This part is the beam of a drone's longer arms. From its inner end, a clamp with a 30.12 mm bore holds the first 46 mm, and the motor's clamp, with the same bore, holds 325 to 363 mm, where its floor lies. Each clamp also has an M3 locating screw, 12 mm from the inner end on one side and 357 mm on the opposite side, because the motor hangs upside down. The rotor's shaft is 411 mm out, with 105 N of peak thrust and about 0.8 kg of motor, mount and propeller. Rotors hover at 39 Hz empty and 60 Hz laden, and the arm's first bending frequency must keep at least 10% away from both. Three leads, up to 4.6 mm thick, run inside. 300 a year.

Frequency, not strength, sets the wall. With 365 mm free from clamp to shaft, a 30 mm aluminium tube with a 0.8 mm wall has a stiffness of about 34 N/mm. With 0.8 kg at its end that gives 33 Hz, 15% below the empty hover. A 1 mm wall would raise it to about 36 Hz, too near 39.

Strength is ample: 105 N x 365 mm on 522 mm³ is 73 MPa at the clamp's mouth, against some 500 MPa of yield for 7075. The hard alloy also resists denting under the clamps.

So it is drawn tube, sawn to 363 mm and drilled. The two 3.1 mm holes take the locating screws, on opposite sides. Each goes through one wall only: a screw across the bore would chafe the leads, and a second hole would serve nothing.

The part in CadQuery (millimetres):

```python
"""Middle tube."""

import cadquery as cq

WHEELBASE = 1170
MIDDLE_PIVOT = 162
MIDDLE_ARM = WHEELBASE / 2 - MIDDLE_PIVOT
TUBE_D = 30
MIDDLE_WALL = 0.8
SOCKET_FLOOR = 12
SOCKET_PIN = 24
TUBE_PIN_HOLE = 3.1             # for a clamp's M3 locating screw, through one wall of the tube only
POD_FLOOR = -48
POD_PIN = -54


def tube_length(arm):
    return arm + POD_FLOOR - SOCKET_FLOOR


def tube_pins(arm, inverted):
    return [(SOCKET_PIN - SOCKET_FLOOR, TUBE_PIN_HOLE, 90), (arm + POD_PIN - SOCKET_FLOOR, TUBE_PIN_HOLE, -90 if inverted else 90)]


d = TUBE_D
wall = MIDDLE_WALL
length = tube_length(MIDDLE_ARM)
holes = tube_pins(MIDDLE_ARM, True)

part = cq.Workplane("YZ").circle(d / 2).circle(d / 2 - wall).extrude(length)
for x, hole_d, angle in holes:
    pin = (
        cq.Workplane("XY")
        .circle(hole_d / 2)
        .extrude(2 * d)
        .rotate((0, 0, 0), (1, 0, 0), 90 + angle)
        .translate((x, 0, 0))
    )
    part = part.cut(pin)

result = part
```
